An operator shuts a collet hundreds of times a shift by pulling on this part, with wet hands, at up to 150 N and now and then a shove of 300 N at its far end. It fastens to the flat end of a cast lever neck, 18 mm across, which has a 3/8-16 thread 18.5 mm deep on its axis. When the machine stands on its back that axis is only 11 mm above the table. One goes on each of 1,200 machines a year.

A palm needs about 100 mm, so the grip is 105 mm long. It widens from a waist of about 17 mm to 20 mm at the end, which keeps a wet hand from sliding off. More is too much above the table: with the axis 11 mm up, a 22 mm end all but touches it, and nothing is left for errors in the lever and its stop. The 20 mm end (GRIP_D) leaves a gap of 1 mm and still widens by 3 mm from the waist. The foot is 20.5 mm across and leaves 0.75 mm, but an error in the lever's angle moves it only about half as far as the end.

Handle and stud are one piece of free-cutting bar, turned and nickel plated against coolant. The 16 mm stud has a 7.4 mm relief under the shoulder, so the foot pulls up flat on the neck. That joint has to be tight: a 300 N shove at the far end puts about 31 Nm on the foot, which bears on a face 17.5 mm across, and about 11 kN of preload keeps all of that face closed. That is about 260 MPa in the relief, still below the drawn bar's yield, and the grip has to be tightened in soft jaws. If the joint were loose, the stud would take the bending alone and yield, so the thread is also locked with compound.

CAD program (CadQuery, mm):

```python
"""Grip."""

import cadquery as cq

UNC_3_8_D = 9.53
CENTRE_HOLE = 3
CENTRE_DEPTH = 2.6
GRIP_L = 105
GRIP_D = 20  # the axis is only 11 above the table
STUD_L = 16
STUD_RELIEF_D, STUD_RELIEF_Z, STUD_RELIEF_WIDTH = 7.4, -3, 3


def outline(points):
    """A sketch through corners (u, v) or (u, v, radius)."""
    corners = [p[:2] for p in points]
    sketch = cq.Sketch().polygon(corners + corners[:1])
    for u, v, radius in (p for p in points if len(p) == 3):
        sketch = sketch.vertices(cq.NearestToPointSelector((u, v, 0))).fillet(radius).reset()
    return sketch


def ring(outer, bore, length, at=(0, 0, 0)):
    return cq.Workplane("XY", origin=at).circle(outer / 2).circle(bore / 2).extrude(length)


stud = (
    cq.Workplane("XZ")
    .polyline([
        (0, CENTRE_DEPTH - STUD_L),
        (CENTRE_HOLE / 2, -STUD_L),
        (UNC_3_8_D / 2 - 1, -STUD_L),
        (UNC_3_8_D / 2, 1 - STUD_L),
        (UNC_3_8_D / 2, 0),
        (0, 0),
    ])
    .close()
    .revolve(360, (0, 0, 0), (0, 1, 0))
)

handle = [(0, 0), (10.25, 0, 1.5), (10.25, 3.5, 2), (8.5, 6.5, 4), (GRIP_D / 2, GRIP_L - 2, 2.5), (0, GRIP_L)]
grip = (
    cq.Workplane("XZ")
    .placeSketch(outline(handle))
    .revolve(360, (0, 0, 0), (0, 1, 0))
    .union(stud)
    .cut(ring(STUD_RELIEF_D + 10, STUD_RELIEF_D, STUD_RELIEF_WIDTH, (0, 0, STUD_RELIEF_Z)))
)

result = grip
```
